Two load-carrying legs of a warehouse truck each need an outer wall, 400 a year in all. With y from the truck's nose, x from its middle and z from the floor, the wall's outer face lies at x 635; it joins a skirt at y 290 (z 65 to 325), a curved end plate at y 1412 (z 65 to 285), a floor plate resting at z 325 up to y 840, and from there a top plate whose underside is at z 285, with a bottom plate at z 65 to 75 behind y 550. The leg's inner plate is centred on x 510, a load wheel at x 590 brings up to 23 kN, and a rubber safety edge is held by M6 screws at y 400, 880 and 1360, z 87.

The wheel stands 80 mm outside the inner plate, so it twists the leg with about 23 kN x 0.08 m = 1.8 kN m. An open leg would be soft against that. This wall closes it into a box about 121 x 220 mm, in which the twist gives only some 4 MPa of shear at 8 mm thickness.

That thickness also holds an M6 thread for the safety edge without nuts, which nobody could reach inside a closed box. I cut the wall by laser from S355, tap the three holes in a jig, and weld it in.

It is 1,122 mm long. Its top steps down from z 325 to 285 at y 840, so that one flat piece carries the floor plate in front and the top plate behind. The edges are broken with a grinder before painting.

CAD program (OpenSCAD, mm):

```openscad
// Leg side.

$fn = 96;
eps = 0.01;

BODY_X = 635;  // half width
BODY_Y = 840;  // rear face of the body
FRAME_Z = 65;
SKIRT_TOP = 325;
SKIRT_T = 8;
SKIRT_END = 290;
LEG_TOP = 295;
LEG_CAP_T = 10;
FLARE_Y = 1472;
BUMPER_Z = 60;
BUMPER_H = 42;
FLARE_STRAIGHT = 60;
BUMPER_PIN_D = 6;
BUMPER_PINS = [for (y = [400, 880, 1360]) [y, BUMPER_Z + BUMPER_H / 2 + 6]];

end = FLARE_Y - FLARE_STRAIGHT;
top = LEG_TOP - LEG_CAP_T;

// Extrudes an outline in (y, z) along x, from start.
module plate_x(start, thickness)
    translate([start, 0, 0])
        rotate([90, 0, 90])
            linear_extrude(thickness)
                children();

module side() {
    difference() {
        plate_x(BODY_X - SKIRT_T, SKIRT_T)
            polygon([
                [SKIRT_END, FRAME_Z],
                [end, FRAME_Z],
                [end, top],
                [BODY_Y, top],
                [BODY_Y, SKIRT_TOP],
                [SKIRT_END, SKIRT_TOP]
            ]);
        plate_x(BODY_X - SKIRT_T - eps, SKIRT_T + 2 * eps)
            for (pin = BUMPER_PINS)
                translate(pin) circle(d = BUMPER_PIN_D);
    }
}

side();
```
